This link joins the shoulder of a 6 kg robot arm to its elbow, 465 mm away. A gear reducer is screwed to it at each end, and both seat in one plane, our datum. The shoulder reducer has a Ø136 pilot, a Ø159 flange and sixteen M6 on Ø147. The elbow's has Ø102, Ø122 and sixteen M5 on Ø112. Both drives reach 30 mm beyond the plane on the outer side. On the inner side, turret and elbow housing come to 14 mm from it.

Rubber stops meet both edges of the link: 96 mm from the shoulder axis and 69 mm off the centreline, and 92 mm short of the elbow axis and 52 mm off. Peak shoulder torque is 1,000 N m. A cable harness runs along the outer face, and old grease must be let out behind both drives. The harness also earths the link by an M4 screw, gauge pins set both joints to zero, and a limit switch is optional. We build 300 a year for indoor use.

The link has to be stiff, and has to hold two accurate seats in one plane. A cored iron sand casting gives a closed box for the cost of a pattern, and both seats are milled from the same side.

Between its ends the box is 104 mm wide and 46 mm deep, with 6 mm walls. At 1,000 N m it bends to 10⁶ × 52 / (2.06 × 10⁶), about 25 MPa, even across a window. The two windows, 44 mm wide, support the core and let the sand out.

The end faces stop 1 mm short of turret and elbow housing. The middle is cranked 15 mm further away from them. Each drive sits in a well 32 mm deep, 2 mm more than it needs, with an M8 × 1 grease port in the floor. Lugs widen the edges to 69 mm where the shoulder's stops strike; at the elbow the plain flank serves. Tapped M4 holes in the outer face carry the cable clips and the earth screw.

The small zero mark pad on the shoulder boss stands 3.5 mm proud and runs on to the mould's parting, 22 mm beyond the datum on the outer side. A pad only 10 mm long would end 23 mm short of the parting, and tear the sand as the pattern lifts.

The model, in build123d:

```python
"""Lower arm. The origin is on the shoulder axis, y runs toward the elbow and x toward the turret; the reducers' seats, the datum, lie at x = -44."""

import math
from functools import cache
from typing import NamedTuple
from build123d import *

def polar(r, angle, centre=(0, 0)):
    return centre[0] + r * math.cos(math.radians(angle)), centre[1] + r * math.sin(math.radians(angle))


def ring(pcd, count, start=0, centre=(0, 0)):
    return [polar(pcd / 2, start + 360 * k / count, centre) for k in range(count)]


ARM_L = 465
ARM_LEAN = 75
STOCK = 2.5
DRAFT = 1
LEAD = 0.5
PITCH = {3: 0.5, 4: 0.7, 5: 0.8, 6: 1, 8: 1.25, 10: 1.5, 12: 1.75}
PLUG_D = 8
PLUG_PITCH = 1
PLUG_L = 8


class Reducer(NamedTuple):
    """A cycloidal reducer. Depths count from the carrier's face."""
    flange: float
    pilot: float
    case_pcd: float
    case_screw: int
    carrier: float
    carrier_pcd: float
    carrier_screw: int
    gear_teeth: int
    pins: int
    sink: float


BIG, SMALL = Reducer(159, 136, 147, 6, 118, 74, 10, 51, 40, 18), Reducer(122, 102, 112, 5, 84, 62, 8, 38, 48, 17)
CASE_SEAT = 42
CASE_END = 54
GEAR_END = 64
WELL = 74
CASE_SCREWS = 16
CHEEK_FAR = -30
CARRIER_X = -2
BOSS_R = 87
ARM_HALF, ARM_WALL, ARM_FACE, ARM_PARTING, ELBOW_R = 52, 6, CHEEK_FAR - 1, -66, 67
ARM_WINDOWS, WINDOW_H = [(128, 201), (279, 341)], 44
ARM_LUG = 69
ARM_EARTH_AT = (250, -8)


def outline(*points):
    """A face through corners (u, v) or (u, v, radius)."""
    if sum(a[0] * b[1] - a[1] * b[0] for a, b in zip(points, points[1:] + points[:1])) < 0:
        points = points[::-1]
    face = Face(Wire.make_polygon([p[:2] for p in points]))
    for u, v, radius in (p for p in points if len(p) == 3):
        face = face.fillet_2d(radius, [face.vertices().sort_by_distance((u, v, 0))[0]])
    return face


def oblong(u0, u1, v0, v1, *radius):
    return outline((u0, v0, *radius), (u1, v0, *radius), (u1, v1, *radius), (u0, v1, *radius))


def disc(d, centre=(0, 0)):
    return Pos(*centre) * Face(Wire.make_circle(d / 2))


def stadium(length, width):
    a, r = (length - width) / 2, width / 2
    ends = [Edge.make_three_point_arc((s * a, -s * r), (s * (a + r), 0), (s * a, s * r)) for s in (1, -1)]
    return Face(Wire([ends[0], Edge.make_line((a, r), (-a, r)), ends[1], Edge.make_line((-a, -r), (a, -r))]))


def spot(side, level, at=(0, 0)):
    """The point at that level along an axis; at gives the other two coordinates, in the order x, y, z."""
    return Vector(*at[:"XYZ".index(side[-1])], level, *at["XYZ".index(side[-1]):])


def way(side):
    return spot(side, -1 if side[0] == "-" else 1)


def on(side, level, at=(0, 0), turn=0):
    """A place whose z points to that side."""
    return Plane(spot(side, level, at), x_dir=spot(side, 0, (1, 0)), z_dir=way(side)).location * Rot(0, 0, turn)


def across(axis, level):
    return {"X": Plane.YZ.offset(level), "Y": Plane.XZ.offset(-level), "Z": Plane.XY.offset(level)}[axis]


def prism(axis, start, end, face):
    return Solid.extrude(across(axis, start) * face, spot(axis, end - start))


def drafted(axis, start, parting, end, face):
    """A prism that narrows both ways from the parting."""
    with BuildPart() as body:
        for level in {start, end} - {parting}:
            extrude(across(axis, parting) * face, amount=(level - parting) * (-1 if axis == "Y" else 1), taper=DRAFT)
    return body.part


def spun(*points):
    """A body of revolution about z through corners (r, z) or (r, z, radius)."""
    return Solid.revolve(Plane.XZ * outline(*points), 360, Axis.Z)


class Skim(NamedTuple):
    """A face milled flat between u0, u1, v0 and v1."""
    name: str
    side: str
    level: float
    span: tuple
    stock: float = 2 * STOCK
    corner: float = 0


class Seat(NamedTuple):
    """A round recess; one that fits has a lead-in. cored: the hole that is there already."""
    name: str
    side: str
    level: float
    d: float
    depth: float
    at: tuple = (0, 0)
    fit: bool = False
    cored: float = 0


class Holes(NamedTuple):
    """A pattern of holes: drilled, tapped, reamed or flat-bottomed; sink is a counterbore's diameter and depth."""
    name: str
    side: str
    level: float
    at: list
    d: float
    depth: float
    kind: str = "drill"
    sink: tuple = ()
    pitch: float = 0

    @property
    def drilled(self):
        """Diameter and full depth of the drill."""
        pitch = self.pitch or PITCH.get(self.d, 0)
        return {"tap": (round(self.d - pitch + 0.01, 1), self.depth + 2 * pitch), "ream": (self.d - (0.2 if self.d > 3 else 0.1), self.depth + 1)}.get(self.kind, (self.d, self.depth))


class Slot(NamedTuple):
    """The way of an end mill of diameter d from start to end; its side leaves a flat flank."""
    name: str
    side: str
    level: float
    start: tuple
    end: tuple
    d: float
    depth: float


class BackFaces(NamedTuple):
    """Round faces that look away from the tool, which reaches them through holes of that bore."""
    name: str
    side: str
    level: float
    at: list
    d: float
    depth: float
    bore: float


def machine(cuts, frame=Location()):
    """Takes the features off the part that is being built."""
    for cut in cuts:
        if isinstance(cut, Skim):
            face = oblong(*cut.span, cut.corner) if cut.corner else oblong(*cut.span)
            tools = [prism(cut.side[1], cut.level, cut.level + cut.stock * sum(way(cut.side)), face)]
        elif isinstance(cut, Seat):
            r = cut.d / 2
            mouth = [(r, -LEAD), (r + LEAD, 0)] if cut.fit else [(r, 0)]
            tools = [on(cut.side, cut.level, cut.at) * spun((0, 0), (0, -cut.depth), (r, -cut.depth), *mouth)]
        elif isinstance(cut, Slot):
            run = Vector(cut.end) - Vector(cut.start)
            face = Pos(Vector(cut.start) + run / 2) * Rot(0, 0, math.degrees(math.atan2(run.Y, run.X))) * stadium(run.length + cut.d, cut.d)
            tools = [prism(cut.side[1], cut.level, cut.level - cut.depth * sum(way(cut.side)), face)]
        elif isinstance(cut, BackFaces):
            tools = [on(cut.side, cut.level, at) * prism("Z", 0, -cut.depth, disc(cut.d)) for at in cut.at]
        else:
            r, (core, deep) = cut.d / 2, cut.drilled
            tip = [(0, -deep - (0 if cut.kind == "flat" else 0.3 * core)), (core / 2, -deep)]
            tip += [(core / 2, -cut.depth), (r, -cut.depth)] if core < cut.d else []
            mouth = [(r, -cut.sink[1]), (cut.sink[0] / 2, -cut.sink[1]), (cut.sink[0] / 2, 0)] if cut.sink else [(r, 0)]
            tools = [on(cut.side, cut.level, at) * spun((0, 0), *tip, *mouth) for at in cut.at]
        add([frame * tool for tool in tools], mode=Mode.SUBTRACT)


def arm_side(wall=0):
    """The lower arm seen from its front: it is cranked away from the turret and the elbow."""
    near = [(-100, ARM_FACE + STOCK), (80, ARM_FACE + STOCK, 40), (122, -46, 60), (362, -46, 60), (405, ARM_FACE + STOCK, 40), (550, ARM_FACE + STOCK)]
    far = [(550, -85), (410, -85, 200), (350, -92, 200), (150, -92, 200), (60, -83, 200), (-100, -83)]
    return outline(*[(x - wall, y, *r) for y, x, *r in near], *[(x + wall, y, *r) for y, x, *r in far])


@cache
def arm_skin():
    with BuildSketch() as plan:
        Circle(BOSS_R)
        with Locations((ARM_L, 0)):
            Circle(ELBOW_R)
        Rectangle(ARM_L, 2 * ARM_HALF, align=(Align.MIN, Align.CENTER))
        fillet([v for v in plan.vertices() if 0 < v.X < BOSS_R], 700)
        fillet([v for v in plan.vertices() if ARM_L - ELBOW_R < v.X < ARM_L], 150)
    with BuildPart() as skin:
        add(drafted("X", -100, ARM_PARTING, -20, plan.face()))
        add(prism("Z", -100, 100, arm_side()), mode=Mode.INTERSECT)
        rims = [e for e in skin.edges() if e.bounding_box().size.Y > 2]
        fillet([e for e in rims if e.bounding_box().max.X < ARM_PARTING - 5], 10)
        fillet([e for e in skin.edges() if e.bounding_box().size.Y > 2 and e.bounding_box().min.X > ARM_PARTING + 5], 3)
        add(drafted("X", -88, ARM_PARTING, -49, outline((296, 45), (299, ARM_HALF + 5, 2), (352, ARM_HALF + 5, 2), (356, 45))))  # pad for fittings
        for s in (1, -1):  # lugs that meet the shoulder's buffers, and lugs for the dogs of an optional limit switch
            add(drafted("X", -77, ARM_PARTING, ARM_FACE - 5, outline((64, 50 * s), (64, ARM_LUG * s), (122, ARM_LUG * s, 3), (130, 50 * s, 3))))
            extrude(across("X", -50) * outline((372, 50 * s, 5), (380, 22 * s, 8), (412, 14 * s), (425, 50 * s)), amount=50 + ARM_FACE - 1, taper=3 * DRAFT)
        add(Rot(ARM_LEAN - 93, 0, 0) * drafted("X", ARM_PARTING, ARM_PARTING, -33, oblong(-9, 9, BOSS_R - 7, BOSS_R + 3.5)))  # zero mark pad; it runs on to the parting, so that the pattern lifts
    return skin.part


@cache
def arm_room():
    with BuildPart() as room:
        add(prism("Z", ARM_WALL - ARM_HALF, ARM_HALF - ARM_WALL, arm_side(ARM_WALL)))
        add(prism("Y", BOSS_R + 8, ARM_L - ELBOW_R - 26, oblong(-100, 0, -60, 60)), mode=Mode.INTERSECT)
        fillet([e for e in room.edges() if e.bounding_box().size.Y > 2], 6)
        for start, end in ARM_WINDOWS:
            add(prism("X", -60, -15, oblong(start, end, -WINDOW_H / 2, WINDOW_H / 2, 13)))
        for y, unit in ((0, BIG), (ARM_L, SMALL)):  # the reducers' wells
            r, seat = unit.pilot / 2 - 2, STOCK - CASE_SEAT
            add(on("+X", CARRIER_X, (y, 0)) * spun((0, -WELL), (r, -WELL, 4), (r, seat), (unit.flange / 2 - 1, seat, 3), (unit.flange / 2 - 1, -13), (0, -13)))
    return room.part


def flat(side, places):
    """The two coordinates of each place, seen from that side."""
    return [tuple(v for v, axis in zip(p.position, "XYZ") if axis != side[-1]) for p in places]


ARM_CLIPS = [on("-X", -92, (190, 12), 90), on("-X", -92, (290, 14), 60)]


def port(name, side, level, *places, depth=PLUG_L + 3):
    return Holes(name, side, level, list(places), PLUG_D, depth, "tap", pitch=PLUG_PITCH)


def zero_hole(side, level, at):
    """One of two holes on either side of a joint. Gauge pins in them stand in one plane when the axis is at zero."""
    return Holes("zero pin hole", side, level, [at], 3, 4.5, "ream")


def case_seats(side, face, at, unit):
    seat = face - CASE_SEAT
    return [Seat("case pilot", side, seat, unit.pilot, CASE_END - CASE_SEAT + 1, at, True, unit.pilot - 6),
            Holes("case screws", side, seat, ring(unit.case_pcd, CASE_SCREWS, 11.25, at), unit.case_screw, 12, "tap")]


VENT_AT = (0, 30)
ARM_VENTS = [(-83, VENT_AT), (-85, (ARM_L + VENT_AT[0], VENT_AT[1]))]
ARM_CUTS = [
    *[cut for y, unit, r in ((0, BIG, BOSS_R), (ARM_L, SMALL, ELBOW_R)) for cut in (
        Skim("boss face", "+X", ARM_FACE, (y - r - 12, y + r + 12, -r - 3, r + 3), STOCK),
        Seat("room for the case flange", "+X", ARM_FACE, unit.flange + 2, ARM_FACE - CARRIER_X + CASE_SEAT, (y, 0), cored=unit.pilot - 4),
        *case_seats("+X", CARRIER_X, (y, 0), unit))],
    Seat("room for the crank gears", "+X", CARRIER_X - CASE_END - 1, SMALL.pilot - 0.5, GEAR_END - CASE_END + 3, (ARM_L, 0), cored=SMALL.pilot - 4),
    zero_hole("-Z", -BOSS_R, (-50, 0)),
    zero_hole("-Z", -ELBOW_R, (-50, ARM_L)),
    Holes("limit dog holes", "+X", ARM_FACE - 1, [(389, -38), (389, 38)], 6, 10, "tap"),
    *[port("grease vent", "-X", x, at) for x, at in ARM_VENTS],
    Holes("clip and earth screws", "-X", -92, [*flat("X", ARM_CLIPS), ARM_EARTH_AT], 4, 8, "tap")]
ARM_MARKS = [([Holes("angle mark", "+Z", BOSS_R, [(-40, 0)], 5, 1.2)], Rot(turn, 0, 0)) for turn in (30, 50, 70, 90, 110)]

with BuildPart() as arm:
    add(arm_skin())
    add(arm_room(), mode=Mode.SUBTRACT)
    machine(ARM_CUTS)
    for mark, frame in ARM_MARKS:
        machine(mark, frame)

result = arm.part
```
